Last link of a robot arm: it joins the turning output of the wrist to the tool flange and carries a hand grip.

- z = 0 is the front face of the output sensor, plus toward the tool; angles from the grip's side.
- Sensor: 52 mm across, eight M3 threads on 45 mm from 22.5°, a 3 mm dowel 22 mm from the axis at 0°. A cable tie mount needs an M3 thread at 270°, 22.5 mm out. A 35 mm circuit board stands on the sensor's middle, from z = 1.2 to 2.2.
- Behind it, fixed gear parts 55 mm across. The fixed wrist, 87 mm across, ends at z = −31. A 10 mm wide rubber band is stretched onto this part, beside the seam. A foam ring, 82.8 mm outside, 78.8 inside and 1 thick, is stuck on this part's rear end and closes the seam, squeezed to 0.7 mm.
- Tool flange: 80 mm lip seated at z = 19, six M3 screws on 71.5 mm from 30°. A 50 mm circuit board lies in its pocket, from z = 21.4 to 23, with its plugs toward the sensor.
- Grip: 47 mm round foot centred 73 mm from the axis, top at z = 14, two screws at x = 79, y = ±10. Its wires come in at 0°.
- An M8 × 1 socket at 180°, z = 12.
- Torque 28 N m, tilt 54 N m at peak.
- 500 a year, painted arm, indoors.

The piece is a short drum with an ear. Almost every surface is reached from one end or the other, so it is milled from 6061-T6 plate in two main setups, then cross-drilled and painted. A casting would need most of these faces machined anyway.

Inside, a 5 mm web lies on the sensor. A 52 mm pocket 2 mm deep centres it, and a 37 mm hole clears the sensor's board by 1 mm all round and lets the cables through. Behind the web the bore is 76 mm, well clear of the gear. The drum is 86 mm outside, and 84 under the band. It starts at z = −30.3, which leaves a 0.7 mm seam.

In front, a 62 mm bore gives room for the flange board's plugs and their wires. The wall left there is 12 mm, wide enough for the six M3 threads, in holes 8.5 mm deep.

The ear is 8 mm thick and follows the grip's foot, with 6.5 mm radii where it leaves the drum. The grip's screw heads are sunk 4 mm. A 7 mm hole takes its wires inside.

The part in CadQuery (millimetres):

```python
"""Tool housing. Here z starts at the wrist's centre: the sensor's front face, z = 0 in the brief, lies at z = 210."""

import math
import cadquery as cq

CLEAR = {3: 3.4}
LEAD_IN = 0.4
SLIP = 0.02
STOP_GAP = 0.5  # room over lug and tooth

# the wrist's last joint, size 14
CUP_L = 24.5
ROLLER_W = 8
LIP_W = 4
LUG = 4
SENSOR_T, SENSOR_OD, SENSOR_ID = 6, 52, 38
FRONT = CUP_L + 2.5 + ROLLER_W + LIP_W + 0.5 + LUG + STOP_GAP + SENSOR_T
PIN_D, PIN_R = 3, 22
WEB = 5
LINK_D, LINK_COUNT, LINK_CIRCLE, LINK_START = 3, 8, 45, 22.5
MOUTH, FACE = 179, 160

SEAM_GAP = 0.7
BAND_W = 10
BAND_T = 1.5
WRIST_R = 43.5
TIE_MOUNT_ANGLE, TIE_MOUNT_SCREW = 270, 3
TOOL_R, TOOL_END, TOOL_BORE, TOOL_ROOM = 43, 232, 38, 31
CABLE_Z, CABLE_D = 219.5, 7
SOCKET_Z, SOCKET_SEAT, SOCKET_D = 222, 11, 8
TOOL_EDGE = 2
FLANGE_LIP_D, FLANGE_SUNK = 80, 3  # ISO 9409-1-50-4-M6
FLANGE_SCREW_D, FLANGE_SCREW_COUNT, FLANGE_SCREW_CIRCLE, FLANGE_SCREW_START = 3, 6, 71.5, 30
FLANGE_SCREW_DEEP = 8.5
FLANGE_Z = TOOL_END - FLANGE_SUNK
GRIP_X, GRIP_FOOT_R, GRIP_FOOT_Z, GRIP_FOOT_W = 73, 23.5, 224, 34
GRIP_SCREWS = 20
GRIP_COUNTERBORE = (6.5, 4)


def bore(z, *rows):
    """A stepped bore from z, with a lead-in at the mouth of each step; each row is a diameter and the height at which it ends."""
    points = [(0, z)]
    for d, to in rows:
        points += [(d / 2 + LEAD_IN, z), (d / 2, z + math.copysign(LEAD_IN, to - z)), (d / 2, to)]
        z = to
    points.append((0, z))
    return cq.Workplane("XZ").polyline(points).close().revolve(360, (0, 0, 0), (0, 1, 0))


def polar(r, angle):
    return (r * math.cos(math.radians(angle)), r * math.sin(math.radians(angle)))


mouth, web = MOUTH + SEAM_GAP, FACE + FRONT
web_top = web + WEB
foot_t = TOOL_END - GRIP_FOOT_Z

# the top plate, with the grip's foot
foot = cq.Workplane("XY", origin=(0, 0, GRIP_FOOT_Z))
housing = (
    foot.circle(TOOL_R).extrude(foot_t)
    .union(foot.box(GRIP_X, GRIP_FOOT_W, foot_t, centered=(False, True, False)))
    .union(foot.center(GRIP_X, 0).circle(GRIP_FOOT_R).extrude(foot_t))
    .edges("|Z").filter(lambda e: abs(e.Center().y) > 1).fillet(6.5)
    .faces(">Z").edges().fillet(TOOL_EDGE)
)

# the round body and its band seat
band_top = mouth + BAND_W
body = (
    cq.Workplane("XY", origin=(0, 0, mouth)).circle(WRIST_R - BAND_T).extrude(BAND_W)
    .union(cq.Workplane("XY", origin=(0, 0, band_top)).circle(TOOL_R).extrude(GRIP_FOOT_Z - band_top))
)
housing = (
    housing.union(body)
    .cut(bore(mouth, (2 * TOOL_BORE, web - 2), (SENSOR_OD, web), (SENSOR_ID - 1, web_top + 1)))
    .cut(bore(TOOL_END, (FLANGE_LIP_D, FLANGE_Z), (2 * TOOL_ROOM, web_top)))
)

# screw holes, the dowel's hole and the tie mount's thread in the web that lies on the torque sensor
sensor_face = cq.Workplane("XY", origin=(0, 0, web_top))
housing = (
    housing
    .cut(sensor_face.polarArray(LINK_CIRCLE / 2, LINK_START, 360, LINK_COUNT).circle(CLEAR[LINK_D] / 2).extrude(-WEB))
    .cut(sensor_face.pushPoints([(PIN_R, 0)]).circle((PIN_D + SLIP) / 2).extrude(-WEB))
    .cut(sensor_face.pushPoints([polar(LINK_CIRCLE / 2, TIE_MOUNT_ANGLE)]).circle(TIE_MOUNT_SCREW / 2).extrude(-WEB))
)

# the flange's threads
housing = housing.cut(
    cq.Workplane("XY", origin=(0, 0, FLANGE_Z))
    .polarArray(FLANGE_SCREW_CIRCLE / 2, FLANGE_SCREW_START, 360, FLANGE_SCREW_COUNT)
    .circle(FLANGE_SCREW_D / 2).extrude(-FLANGE_SCREW_DEEP)
)

# the cable's hole towards the grip, and the tool socket opposite
socket_x = -(TOOL_R - 1)
housing = (
    housing
    .cut(cq.Workplane("YZ", origin=(TOOL_R + 1, 0, CABLE_Z)).circle(CABLE_D / 2).extrude(-(TOOL_R - TOOL_ROOM + 3)))
    .cut(cq.Workplane("YZ", origin=(socket_x - 2, 0, SOCKET_Z)).circle(SOCKET_SEAT / 2).extrude(2))
    .cut(cq.Workplane("YZ", origin=(socket_x, 0, SOCKET_Z)).circle(SOCKET_D / 2).extrude(TOOL_R - TOOL_ROOM))
)

# the grip's screws
grip_screws = cq.Workplane("XY", origin=(0, 0, TOOL_END)).pushPoints(
    [(GRIP_X + 6, side * GRIP_SCREWS / 2) for side in (-1, 1)]
)
housing = (
    housing
    .cut(grip_screws.circle(CLEAR[3] / 2).extrude(-foot_t))
    .cut(grip_screws.circle(GRIP_COUNTERBORE[0] / 2).extrude(-GRIP_COUNTERBORE[1]))
)

result = housing
```
